Two long tubes join the end beams of a lift and stop them from rolling. This piece makes each tube's end boltable.

- Tube: 60 mm wide, 100 mm high, 4 mm wall, outer corners 8 mm. Datum: its centre.
- It bolts against a hanger with a shim between, 50 mm thick together. Their two 17.5 mm holes lie on the upright centreline, 24 mm above and below centre.
- M16 bolts come from the hanger's side. The tube is closed behind.
- Worst load: a bending moment of 1.7 kN m that opens the joint at top or bottom.
- Nothing may stand out past the tube's outline.
- 48 a year, for a dry hall.

The tube is closed behind the joint, so the bolts need threads in the piece itself. That makes it a plate with two tapped M16 holes, cut to the tube's own outline of 60 × 100 mm with 8 mm corners.

Under 1.7 kN m the joint pivots on its lower or upper edge. The farther bolt, 74 mm away, takes about 20 kN, or 130 N/mm² in its thread. A 20 mm plate gives 1.25 diameters of engagement, enough for that in S235. It also brings the grip to 70 mm, a stock bolt length that ends flush inside the tube.

Laser cutting gives the outline, and the threads are tapped afterwards. They are masked when the welded frame is painted.

The part in build123d (millimetres):

```python
"""Member end."""

from collections import namedtuple
from build123d import *

Z = Vector(0, 0, 1)
ON_BASE = (Align.CENTER, Align.CENTER, Align.MIN)
Section = namedtuple("Section", "type w h wall r", defaults=(0, 0, 0))
Drilled = namedtuple("Drilled", "at along d depth kind pitch", defaults=("clear", 0))  # kind: clear, tap, blind tap or ream
MEMBER = Section("box", 60, 100, 4, 8)
HANGER_BOLTS = (-24, 24)
MEMBER_END_T = 20


def at(point, z=Z, x=None):
    """The place at point whose z and x point those ways."""
    return Plane(point, x_dir=x, z_dir=z).location


def drum(start, way, d, length, mode=Mode.ADD):
    with Locations(at(start, way)):
        Cylinder(d / 2, length, align=ON_BASE, mode=mode)


def drill(holes):
    for hole in holes:
        drum(hole.at, hole.along, hole.d, hole.depth, Mode.SUBTRACT)


def through(points, d, thickness, kind="clear", pitch=0):
    """Drilled holes in a plate that lies about z = 0."""
    return [Drilled((x, y, thickness / 2), -Z, d, thickness, kind, pitch) for x, y in points]


MEMBER_END_HOLES = through([(0, dz) for dz in HANGER_BOLTS], 16, MEMBER_END_T, "tap")
length = MEMBER.w
width = MEMBER.h
thickness = MEMBER_END_T
corner = MEMBER.r
holes = MEMBER_END_HOLES
centre = (0, 0)

with BuildPart() as part:
    with BuildSketch():
        with Locations(centre):
            RectangleRounded(length, width, corner) if corner else Rectangle(length, width)
    extrude(amount=thickness / 2, both=True)
    drill(holes)

result = part.part
```
